Behind each wing of the toy a light panel can be tilted by hand, from about 20 degrees below level to 30 above, and should stay there. Design the piece that joins the panel to its hinge bar.

All sizes are from the bar's axis. The bar is 3.2 mm across and lies between two cheeks 4.8 mm apart; the cheeks reach 2.8 mm from the axis, and the body behind them begins 4.1 mm from it. The panel's near edge is 4.1 mm out, its underside is 1.6 mm above the axis, and two of its sockets, 4.8 mm wide, are centred 8 and 16 mm out. The panel with what hangs on it weighs about 2 g, centred 20 mm out, so it turns the hinge with 0.4 N·mm. The child presses the finished flap on from above and can pull it off again. 100,000 a year.

Pressing on from above calls for a clip that opens downward. I put it on the end of a plate two studs long, whose studs enter the panel's sockets 8 and 16 mm from the bar.

The clip is a round lug of 2.8 mm radius, inside the 4.1 mm available, and 4.4 mm wide, which leaves 0.2 mm to each cheek. Its bore is 3.12 mm, 0.08 mm tight on the bar, so friction holds the angle. The moment is only 0.4 N·mm, but how the grip wears is still to be tested.

The mouth is 2.8 mm wide, so the jaws spread by 0.4 mm to pass the bar and then wrap well over half of it. A flare below the mouth guides the bar in. The jaw beside the plate is backed by it, so the outer one, about 1.2 mm thick, gives all of the 0.4 mm. As a curved arm of 2.2 mm mean radius it strains by 2.5 to 3 %, about where ABS begins to yield, so repeated snapping has to be tested before the mould is cut. A mouth of 3.0 mm would nearly halve the strain and still wrap over half of the bar. ABS matches the other studs. A slide in the injection mould forms the bore from the side.

The model, in CadQuery:

```python
"""Clip plate. The clip opens downward, and is tight on a bar.

The origin is the middle of the plate's underside; the bar's axis runs along x at y = 12, z = 1.6, and the panel lies toward -y.
"""

from math import radians, tan
import cadquery as cq

U = 8  # stud and hole pitch
PLATE = 3.2
GAP = 0.1  # each face stands this far inside the grid
TIGHT = 0.08  # of pins, clips and eyes
CLUTCH = 0.02  # of studs, which come apart by hand; the moulds of studs, sockets, pins and holes are matched to 0.01
SOCKET = 4.8  # at its mouth; it narrows by the draft, as the stud does
STUD_D = SOCKET + CLUTCH
STUD_H = 1.7
STUD_CORE = 2.6
BAR = 3.2
ROOF = 1.2
LEAD = 0.2  # lead-in of studs
DRAFT = 0.5
LEAN = tan(radians(DRAFT))
KNUCKLE_R, CLIP_W, CLIP_MOUTH = 2.8, 4.4, 2.8  # the flaps' hinge


def stud():
    r = STUD_D / 2
    return (
        cq.Workplane("XZ")
        .polyline([(0, -0.3), (r + 0.3 * LEAN, -0.3), (r - LEAN * (STUD_H - LEAD), STUD_H - LEAD), (r - LEAD, STUD_H), (0, STUD_H)])
        .close()
        .revolve(360, (0, 0), (0, 1))
    )


def room(depth):
    """The hollow that takes two studs, between walls and a pin."""
    pin = cq.Solid.makeCone(BAR / 2, BAR / 2 + LEAN * depth, depth)
    return cq.Workplane("XY").rect(SOCKET, U + SOCKET).extrude(depth, taper=DRAFT).cut(cq.Workplane(obj=pin))


def brick():
    body = cq.Workplane("XY").rect(U - 2 * GAP, 2 * U - 2 * GAP).extrude(PLATE, taper=DRAFT)
    body = body.cut(room(PLATE - ROOF))
    core_h = STUD_H + 0.2
    for y in (-U / 2, U / 2):
        core = cq.Solid.makeCone(
            STUD_CORE / 2, STUD_CORE / 2 - GAP, core_h, cq.Vector(0, y, PLATE + STUD_H - ROOF - core_h)
        )
        body = body.union(stud().translate((0, y, PLATE))).cut(cq.Workplane(obj=core))
    return body


def knuckle():
    """A round lug on the +y end of a plate two studs long."""
    arm = (
        cq.Workplane("YZ")
        .moveTo(U - ROOF, 0)
        .rect(U / 2 + ROOF, PLATE, centered=False)
        .extrude(CLIP_W / 2, both=True)
    )
    lug = cq.Workplane("YZ").center(1.5 * U, PLATE / 2).circle(KNUCKLE_R).extrude(CLIP_W / 2, both=True)
    return arm.union(lug)


clip = cq.Workplane("YZ", origin=(0, 1.5 * U, PLATE / 2))
seat = clip.circle((BAR - TIGHT) / 2).extrude(U / 2, both=True)
mouth = clip.center(0, -PLATE / 2).rect(CLIP_MOUTH, PLATE).extrude(U / 2, both=True)
lead_in = (
    cq.Workplane("YZ", origin=(0, 1.5 * U, PLATE / 2))
    .polyline([(0, 1.2), (-2.2, -3.4), (2.2, -3.4)])
    .close()
    .extrude(U / 2, both=True)
)

result = brick().union(knuckle()).cut(seat).cut(mouth).cut(lead_in)
```
